One pin design serves two pivots of a grapple's inner jaw. Measure from the outer face of the near jaw plate. The plates lie at 0 to 6 and 172 to 178 mm, with 25 mm H7 holes.

- Cylinder pivot: the rod's bushes centre on 49.5 and 128.5 mm, the links' bushes on 21 and 157 mm. The rod pushes with 34.4 kN, at worst all of it passing to the jaw plates.
- Frame pivot: bushes at 8 to 28 and 150 to 170 mm, 42 kN in all.

All bushes are 25 mm bronze. A stop on the near plate, 5 mm high, has its flat face 14.3 mm from the axis and must keep the pin from turning. At the far end a 35 mm keeper disc is held by an M10 screw that reaches 15.2 mm into the pin. The jaw plates must not be pinched. Outdoor hire use, 400 a year.

The cylinder pivot decides the strength. Half the push acts 46.5 mm from a jaw plate's middle: 17.2 kN × 46.5 mm ÷ 1,527 mm³ = 524 MPa. Structural steel would bend, so the pin is 42CrMo4, turned, hardened and ground to 24.96 mm for the bushes.

The head is 35 mm across and 5 mm thick, as high as the stop. A flat milled 14 mm from the axis meets the stop with 0.3 mm to spare.

Under the head the pin is 178.5 mm long, 0.5 mm more than the jaw. The keeper therefore seats on the pin's end and leaves the plates free. The M10 thread is 18 mm deep in a 23 mm hole, enough for the screw's 15.2 mm. Its 60° mouth also takes the lathe's centre.

A small relief under the head lets the grinding wheel run out, and a 1 mm chamfer leads the pin through the bushes.

The part in CadQuery (millimetres):

```python
"""Short pin."""

import cadquery as cq

NARROW_W = 178
EDGE = 0.5  # broken edges
LEAD = 1  # lead-in chamfers
PIN_HOLE = 25  # H7
PIN_D = PIN_HOLE - 0.04  # f7
HEAD_D, HEAD_T, HEAD_FLAT = 35, 5, 14
RELIEF_R, RELIEF_D = 0.5, 23.9  # for the grinding wheel
PIN_PLAY = 0.5  # the keeper seats on the pin's end and leaves the jaw unstrained
SCREW_D = 10
SCREW_PITCH = 1.5
PIN_TAP_L, PIN_DRILL_L, PIN_MOUTH = 18, 23, 11.5  # the tapped hole, whose 60 degree mouth takes the lathe's centre


def section(points):
    """Half the section of a round piece through points (diameter, z), to be revolved about Z."""
    return cq.Workplane("XZ").polyline([(d / 2, z) for d, z in points]).close()


def land(d, start, end, first=EDGE, last=EDGE):
    """A stretch of one diameter with a chamfer at each end; negative chamfers open a bore."""
    opening = [(d - 2 * first, start), (d, start + abs(first))] if first else [(d, start)]
    closing = [(d, end - abs(last)), (d - 2 * last, end)] if last else [(d, end)]
    return opening + closing


def relief(floor, shoulder, radius):
    """A round-bottomed groove beside a pin's shoulder."""
    return (
        cq.Workplane("XZ")
        .moveTo(floor / 2 + 2 * radius, shoulder + radius)
        .slot2D(4 * radius, 2 * radius)
    )


def pin_outside(width):
    return land(HEAD_D, -HEAD_T, 0, EDGE, 0) + land(PIN_D, 0, width + PIN_PLAY, 0, LEAD)


width = NARROW_W

end = width + PIN_PLAY
head_cut = (
    cq.Workplane("XY")
    .box(HEAD_D, HEAD_D, HEAD_T, centered=(False, True, False))
    .translate((HEAD_FLAT, 0, -HEAD_T))
)
pin = (
    section([(0, -HEAD_T), *pin_outside(width), (0, end)])
    .revolve(360, (0, 0, 0), (0, 1, 0))
    .cut(relief(RELIEF_D, 0, RELIEF_R).revolve(360, (0, 0, 0), (0, 1, 0)))
    .faces(">Z")
    .workplane(origin=(0, 0, end))
    .cskHole(SCREW_D, PIN_MOUTH, 60, PIN_TAP_L)
    .faces(">Z")
    .workplane(origin=(0, 0, end))
    .hole(SCREW_D - SCREW_PITCH, PIN_DRILL_L)
    .cut(head_cut)
)

result = pin
```
